A quadcopter lifts a tracked robot by four legs. Under the robot's 1.5 mm deck, this piece ties two of those legs to the side walls.

Requirements, from the middle of the piece:
- Spans 394 mm between the walls' inner faces. Each wall has two 4.5 mm holes, 7.5 mm to either side of the legs' line and 4 mm below the deck's underside.
- Legs stand on the deck at ±155 mm. Each is held by an M8 screw from below.
- At full thrust each leg pulls up with 121 N while the walls hold the chassis down.
- Stay within 18 mm of the legs' line and 12 mm below the deck, clear of nuts and cables.
- Every gram flies.
- Damp chassis; 80 pieces a year.

This is a beam pulled up at two points, 42 mm in from its ends. Each leg gives 121 N x 42 mm = 5.1 N m, constant between the legs.

A 25 x 8 mm flat bar of 6061-T6, sawn to 394 mm, needs no machining on its faces. The 8 mm puts the middle of the thickness 4 mm below the deck, on the walls' holes. Each end has two M4 threads 12 mm deep at ±7.5 mm, so the bar also sets the distance between the walls. The leg holes are 9 mm.

Since it flies, fourteen 14 mm holes lighten the length between the legs. The weakest section is 11 mm wide: 11 x 8² / 6 = 117 mm³, so 43 MPa, far below the alloy's yield of about 240. All holes are drilled and tapped in a jig; the threads are masked when the bar is anodised.

CAD program (FreeCAD, mm):

```python
"""Post bar."""

import FreeCAD as App
import Part
from FreeCAD import Vector

SIDES = (-1, 1)
UP = Vector(0, 0, 1)
BAR_W, BAR_T, BAR_HOLE, BAR_THREAD = 25, 8, 7.5, 12
PITCH = {3: 0.5, 4: 0.7, 5: 0.8, 6: 1, 8: 1.25, 14: 1.5, 16: 1.5, 20: 1.5}
CLEAR = {3: 3.4, 4: 4.5, 5: 5.5, 6: 6.6, 8: 9}
BODY_X = 197
POST = 155
BAR_LIGHTENING = 14


def spots(points, z, out=UP):
    return [(Vector(x, y, z), out) for x, y in points]


def drill(part, diameter, depth, places):
    return part.cut([Part.makeCylinder(diameter / 2, depth, point, -out) for point, out in places])


def tap(part, size, depth, places):
    """A blind thread with its core hole running on below it."""
    part = drill(part, size, depth, places)
    return drill(part, size - PITCH[size], depth + 3 * PITCH[size], places)


def bar_ends(length):
    return [(Vector(s * length / 2, y, 0), Vector(s, 0, 0)) for s in SIDES for y in (-BAR_HOLE, BAR_HOLE)]


POST_BAR_HOLES = spots([(s * POST, 0) for s in SIDES], BAR_T / 2)
POST_BAR_LIGHT = spots([(s * x, 0) for s in SIDES for x in range(10, 131, 20)], BAR_T / 2)


def make_post_bar():
    part = Part.makeBox(2 * BODY_X, BAR_W, BAR_T, Vector(-BODY_X, -BAR_W / 2, -BAR_T / 2))
    part = tap(part, 4, BAR_THREAD, bar_ends(2 * BODY_X))
    part = drill(part, CLEAR[8], BAR_T, POST_BAR_HOLES)
    return drill(part, BAR_LIGHTENING, BAR_T, POST_BAR_LIGHT)


result = make_post_bar()
Part.show(result)
```
